The back of each foot of our walking toy rolls on one small wheel. It must run easily and need not grip.

Datum is the axle: 2 mm steel wire, 13 mm long, knurled in the middle. The wheel is fixed on it, and the axle's ends turn in two lugs whose inner faces are 5.3 mm either side of the wheel's middle. The floor is 5.5 mm below the axle. The wheel comes out through an opening in the sole, 11.8 mm long and 9.2 mm wide where it begins, 1.2 mm below the axle.

In use it carries about 0.9 N. If a child leans on the heel it can see 25 N. Each toy has two, so plan for 200,000 a year.

The floor's distance sets the diameter: 11 mm. The width is 8 mm, which keeps 0.6 mm to each side of the opening and 1.3 mm to the lugs.

Acetal is hard and slippery, takes a press fit well and needs no finishing. The mould parts in the middle of the rim. From there the rim falls away by 0.08 mm in radius to each side, which serves as draft and keeps the parting line off the wheel's edges.

A solid wheel would sink and go out of round as it cooled. Both faces are therefore recessed down to a web 1.6 mm thick, leaving a rim of about 1.4 mm and a hub 4.6 mm across. All the sections are then nearly alike.

The bore is 1.94 mm for the 2 mm axle, with a lead-in at one end. It runs the full 8 mm, so the wheel sits square and the knurl has enough length to bite.

The part in build123d (millimetres):

```python
"""Heel wheel."""

import math
from build123d import *

PIN_D = 2
PRESS = 0.06
TREAD_W = 8
HEEL_WHEEL_D = 11


def turned(profile, axis=Axis.Z):
    """A body of revolution about an axis through the origin, from (radius, distance along the axis)."""
    across = Vector(0.6, 0.8, 0) if axis.direction.Z else Vector(0, 0, 1)
    return Solid.revolve(Face(Wire.make_polygon([across * r + axis.direction * t for r, t in profile])), 360, axis)


def bore(d, z0, z1):
    """A hole for a pin, with a lead-in at z0."""
    way = math.copysign(1, z1 - z0)
    return turned([(0, z0), (d / 2 + 0.25, z0), (d / 2, z0 + way * 0.3), (d / 2, z1), (0, z1)])


r, half = HEEL_WHEEL_D / 2, TREAD_W / 2
with BuildPart() as wheel:
    add(turned([(0, -half), (r - 0.08, -half), (r, -0.5), (r, 0.5), (r - 0.08, half), (0, half)]))
    for way in (1, -1):
        add(turned([(2.3, way * 0.8), (r - 1.4, way * 0.8), (r - 1.3, way * 5), (2.2, way * 5)]), mode=Mode.SUBTRACT)
    add(bore(PIN_D - PRESS, -half, half), mode=Mode.SUBTRACT)

result = wheel.part
```
